- Joins a station's vacuum hose to the suction foot of a small instrument.
- Hose: soft, 3.2 mm bore, pushed on by hand. It stays on while the instrument is slid about.
- Port: M5 thread, 7.5 mm deep, in an upright side face. Its centre is 4.76 mm above the platen that the foot slides on. A flat sealing ring, 5.2 x 7.5 x 1 mm, lies between the face and this part.
- Suction is 60 kPa below atmosphere. To free the foot, a valve lets air in through 0.9 mm². With the hose still connected, suction in the foot must then fall to about a tenth.
- Room air, wiped with isopropanol.
- 500 a year.

Besides joining the hose, this fitting has to throttle it. With an open 1.5 mm bore (1.8 mm²) the pump would draw air faster than the 0.9 mm² valve admits it, and the foot would stay stuck. A 0.6 mm orifice has 0.28 mm², and (0.28/0.9)² is about 0.1, which gives the drop asked for.

A 0.6 mm hole through the whole 15.5 mm would be hard to drill. A 1.5 mm bore therefore comes in from the threaded end and leaves only the last 1.34 mm at the small size.

The hose slides up a cone from 2.6 to 4 mm, which stretches it by a quarter, and closes on the 3.2 mm neck behind the crest.

The M5 stud is 7 mm long, so 6 mm enters the port past the sealing ring. The 7 mm hexagon is 8.1 mm over its corners and clears the platen by 0.7 mm wherever it stops.

It is turned from brass C360 hexagon bar, threaded end first.

The part in CadQuery (millimetres):

```python
"""Hose barb. M5 to soft hose of 1/8 inch bore. Origin under the hexagon"""

import math
import cadquery as cq

LEAD_D = 4.76
RELIEF = {2: (1.4, 1.2), 2.5: (1.9, 0.8), 4: (2.9, 1.5), 5: (3.7, 1.5), 6: (4.8, 1.5), LEAD_D: (4.3, 1.5)}  # diameter, width
DRILL_POINT = 140
BARB_THREAD, BARB_THREAD_L, BARB_HEX, BARB_HEX_H = 5, 7, 7, 2.5
BARB_D, BARB_L, BARB_BORE = 3.2, 6, 1.5
ORIFICE_D, ORIFICE_L = 0.6, 1.5  # draws less air than the valve lets in, so that the valve frees the foot
BARB_CREST_D, BARB_CREST_L, BARB_TIP_D, BARB_CONE_L = 4, 0.3, 2.6, 2.7


def drilled(d, depth):
    """A blind hole with its drill point, down from the origin."""
    point = d / 2 / math.tan(math.radians(DRILL_POINT / 2))
    return (
        cq.Workplane("XZ")
        .polyline([(0, 0), (d / 2, 0), (d / 2, -depth), (0, -depth - point)])
        .close()
        .revolve(360, (0, 0, 0), (0, 1, 0))
    )


def stud(d, length):
    """An outside thread with its relief and chamfer, down from the shoulder."""
    neck, width = RELIEF[d]
    return (
        cq.Workplane("XY")
        .workplane(offset=-length)
        .circle(d / 2)
        .extrude(length - width)
        .faces("<Z")
        .chamfer((d - neck) / 2)
        .faces(">Z")
        .workplane()
        .circle(neck / 2)
        .extrude(width)
    )


top = BARB_HEX_H + BARB_L
crest = top - BARB_CONE_L

spout = (
    cq.Workplane("XZ")
    .polyline([
        (0, 0),
        (BARB_D / 2, 0),
        (BARB_D / 2, crest - BARB_CREST_L),
        (BARB_CREST_D / 2, crest - BARB_CREST_L),
        (BARB_CREST_D / 2, crest),
        (BARB_TIP_D / 2, top),
        (0, top),
    ])
    .close()
    .revolve(360, (0, 0, 0), (0, 1, 0))
)

bore = (
    drilled(BARB_BORE, BARB_THREAD_L + top - ORIFICE_L)
    .rotate((0, 0, 0), (1, 0, 0), 180)
    .translate((0, 0, -BARB_THREAD_L))
)

barb = (
    cq.Workplane("XY")
    .polygon(6, BARB_HEX / math.cos(math.pi / 6))
    .extrude(BARB_HEX_H)
    .union(stud(BARB_THREAD, BARB_THREAD_L))
    .union(spout)
    .faces(">Z")
    .workplane()
    .hole(ORIFICE_D)
    .cut(bore)
)

result = barb
```
